A rented drone's battery bay needs a cover that opens without tools, keeps out light rain and continues the curved roof, which is about 63 mm above the wing datum at the middle. From the centre of the opening, x to the right and y forward, the recess measures 164.5 x 80.5 mm with clipped corners, and inside it a 4 mm ledge carries a hollow seal 5 mm high that should close to 4 mm. The right wall, its inner face at x = 78, has two windows 8.8 mm wide at y = 15 and -15, with upper edges 37 mm above the datum. At x = -73, y = -13 a push latch with a 1.5 mm stroke takes a 3 x 4 x 12 mm strike that stands from 37 to 49 mm above the datum. 200 are needed a year.

One side hooks in and the other latches, so the cover needs no hinge that a hirer could tear off. It tips up and lifts away.

The panel is 1.5 mm thick, follows the roof's curve and has 0.25 mm of gap all round. Two stiff square hooks, 8 mm wide and 3 mm thick, reach 1.6 mm into the windows. A 7.6 mm boss opposite holds the strike in a glued pocket.

The seal pushes up along the whole edge, while hooks and latch hold only the ends. Two ribs, 1.2 mm thick and 128 mm long, therefore stand 14 mm below the panel near its long edges and keep them from bowing. A shallow 14 mm dimple near the latch shows where to press.

Hooks, boss and ribs hang from a doubly curved sheet, and the hooks undercut. Printed PA12 makes that in one piece and is tough enough for daily use.

The part in CadQuery (millimetres):

```python
"""Lid. The origin lies at the aircraft's nose, at the height of the wing datum; the centre of the opening is at y = -294."""

import math
import cadquery as cq

FUSELAGE = [(-520, 90, 0, 0, 2.2, 1), (-485, 100, 8, 4, 2.2, 1), (-450, 110, 17, 10, 2.6, 1), (-416, 118, 28, 16, 3.2, 1), (-380, 123, 40, 21, 3.6, 1), (-341, 126, 53, 24, 3.7, 1),
            (-300, 126, 61, 26, 3.6, 1), (-250, 123, 65, 27, 3.3, 0.95), (-200, 115, 66, 28, 2.5, 0.8), (-175, 110, 66, 28, 2.3, 0.68), (-160, 105, 66, 28, 2.2, 0.6), (-140, 94, 65, 28, 2.2, 0.53),
            (-100, 79, 61, 27, 2.3, 0.5), (-60, 63, 53, 25, 2.2, 0.5), (-40, 53, 45, 23, 2.1, 0.5), (-20, 37.5, 32, 18, 2, 0.5), (0, 0, 0, 0, 2, 0.5)]
WING_PLAN = [(0, -108, -515, -3.5, 6), (20, -119, -515, -3, 6), (70, -144.5, -506, -2.5, 6), (105, -163, -499, -2.5, 6), (130, -176, -503, -3, 5.5), (200, -212, -518, -5.5, 3),
             (400, -316, -561.5, -13, -4.5), (445, -339, -571.5, -15, -6), (480, -361, -579.5, -16.5, -7.5), (520, -399, -591, -18, -10), (550, -430, -600, -19, -12)]
THICK, CAMBER, EDGE = 0.09, 0.016, 1.5  # of the chord; half of the trailing edge's thickness
BLEND = 3  # the higher, the tighter the fillet between fuselage and wing
BODY_STATIONS = range(-192, 193, 6)


def between(table, at):
    """A table's row at any value of its first column, on smooth curves that never overshoot."""
    at = min(max(at, table[0][0]), table[-1][0])
    k = min(sum(row[0] <= at for row in table), len(table) - 1)
    step = table[k][0] - table[k - 1][0]
    t, row = (at - table[k - 1][0]) / step, []
    for i in range(1, len(table[0])):
        rates = [(table[j][i] - table[j - 1][i]) / (table[j][0] - table[j - 1][0]) for j in (max(k - 1, 1), k, min(k + 1, len(table) - 1))]
        p, q = (2 * a * b / (a + b) if a * b > 0 else 0 for a, b in zip(rates, rates[1:]))
        row.append((1 + 2 * t) * (1 - t) ** 2 * table[k - 1][i] + t * (1 - t) ** 2 * step * p + t * t * (3 - 2 * t) * table[k][i] + t * t * (t - 1) * step * q)
    return row


def fuselage(y):
    """Half width, height, depth and fullness at y. The squares are interpolated, which keeps the nose round."""
    *squares, full, flank = between([(at, w * w, h * h, d * d, *rest) for at, w, h, d, *rest in FUSELAGE], y)
    return *(math.sqrt(max(v, 0)) for v in squares), full, flank


def airfoil(s, chord, thick):
    """Height over and depth under the chord line at the share s of the chord: a four-digit thickness on a reflexed camber line."""
    s = min(max(s, 0), 1)
    half = 5 * (thick - EDGE / 2) * (0.2969 * math.sqrt(s) - 0.126 * s - 0.3516 * s ** 2 + 0.2843 * s ** 3 - 0.1036 * s ** 4) + EDGE * s
    camber = CAMBER * chord * 10 * s * (1 - s) * (0.8 - s) * (1 - s / 2)
    return half + camber, half - camber


def skin(x, y):
    """The z of the upper and of the lower surface."""
    lead, trail, z_lead, z_trail = between(WING_PLAN, abs(x))
    s = (lead - y) / (lead - trail)
    over, under = airfoil(s, lead - trail, THICK * min(lead - trail, 330))
    width, height, depth, full, flank = fuselage(y)
    out = min(abs(x) / width, 1) if width else 1
    middle = z_lead + s * (z_trail - z_lead)
    join = lambda a, b: (abs(a) ** BLEND + b ** BLEND) ** (1 / BLEND)
    return middle + join(over, height * (1 - out ** full) ** flank), middle - join(under, depth * (1 - out ** (1 + 2 * flank)) ** flank)


def leading_edge(x):
    """The y of the outline's front at x, on the nose or on the wing."""
    front, back = 0, between(WING_PLAN, abs(x))[0]
    for _ in range(40):
        y = (front + back) / 2
        front, back = (front, y) if fuselage(y)[0] > abs(x) else (y, back)
    return front


def shares(count):
    """Places along a chord, close together at the nose."""
    return [(1 - math.cos(2.4 * k / count)) / (1 - math.cos(2.4)) for k in range(count + 1)]


def station(x, count):
    """The points round a section of the skin, from the upper trailing edge over the nose to the lower."""
    lead, trail = leading_edge(x), between(WING_PLAN, abs(x))[1]
    heights = [(y := lead + s * (trail - lead), *skin(x, y)) for s in shares(count)]
    return [(x, y, top) for y, top, _ in heights[::-1]] + [(x, y, bottom) for y, _, bottom in heights[1:]]


def closed(points):
    points = [cq.Vector(*p) for p in points]
    spline = cq.Edge.makeSpline(points, parameters=[float(k) for k in range(len(points))])
    return cq.Wire.assembleEdges([spline, cq.Edge.makeLine(points[-1], points[0])])


body = cq.Solid.makeLoft([closed(station(x, 26)) for x in BODY_STATIONS])
body_skin = max(body.Faces(), key=lambda f: f.Area())

PLAY = 0.2
LID = [(69, -254), (82, -267), (82, -314), (78, -328), (71, -334)]
PANEL_T = 1.5
WALL = 1.2
LEDGE = 4
TAB_GAP, TAB_X, TAB_Y, TAB_Z = 0.3, LID[1][0] - LEDGE, 15, 37  # the lid's two hooks, on the right
LID_HOOK = (8, 3, 1.6)
LATCH_AT = (-73.3, -307, 27)
LATCH = (7, 10, 16)
STRIKE = (3, 4, 12)
STRIKE_Z = 37
LID_RIBS, LID_RIB_L, LID_RIB_H = (-259.3, -328.7), 128, 14  # they keep the long edges down on the seal
PUSH_AT, PUSH_D = (-66, -295), 14
PACK_Y = -294


def both(half):
    """A symmetric outline from its right half."""
    return [*((-x, y) for x, y in half), *half[::-1]]


def layer(column, low, high):
    """What lies within an upright column between two heights from the upper skin."""
    top = max(body_skin.intersect(column.val()).Faces(), key=lambda f: f.Area())
    return cq.Workplane(obj=cq.Solid.extrudeLinear(top.moved(cq.Location((0, 0, low))), cq.Vector(0, 0, high - low)))


def hook(width, thick, catch):
    """A stiff square hook that hangs from a cover."""
    outline = [(-TAB_GAP - thick - 2, 20), (-TAB_GAP - thick, -3), (catch - 1, -3), (catch, -1.5), (catch, 0), (-TAB_GAP, 0), (-TAB_GAP, 20)]
    return cq.Workplane("XZ").polyline(outline).close().extrude(width / 2, both=True)


base = cq.Workplane("XY", origin=(0, 0, 7))
COLUMN_H = 83

outer = base.polyline(both(LID)).close().extrude(COLUMN_H).edges("|Z").fillet(3)
inner = base.polyline(both(LID)).close().offset2D(-1, "intersection").extrude(COLUMN_H).edges("|Z").fillet(3)

lid = layer(outer, -PANEL_T, 0)
below = layer(inner, -30, -0.7)

for way in (1, -1):
    tab = hook(*LID_HOOK).translate((TAB_X, PACK_Y + way * TAB_Y, TAB_Z))
    lid = lid.union(tab.intersect(below))

for y in LID_RIBS:
    rib = base.center(0, y).rect(LID_RIB_L, WALL).extrude(COLUMN_H)
    lid = lid.union(layer(rib, -PANEL_T - LID_RIB_H, -0.7))

post_z = LATCH_AT[2] + LATCH[2] + 2.5
post = cq.Workplane("XY", origin=(*LATCH_AT[:2], post_z)).circle(7.6 / 2).extrude(60 - post_z)
lid = lid.union(post.intersect(below))

strike = (
    cq.Workplane("XY", origin=(*LATCH_AT[:2], STRIKE_Z))
    .rect(STRIKE[0] + PLAY, STRIKE[1] + PLAY)
    .extrude(STRIKE[2])
)
push = base.center(*PUSH_AT).circle(PUSH_D / 2).extrude(COLUMN_H)
lid = lid.cut(strike).cut(layer(push, -0.4, 2))

# the piece without the crumbs that a cut leaves
result = cq.Workplane(obj=max(lid.solids().vals(), key=lambda s: s.Volume()))
```
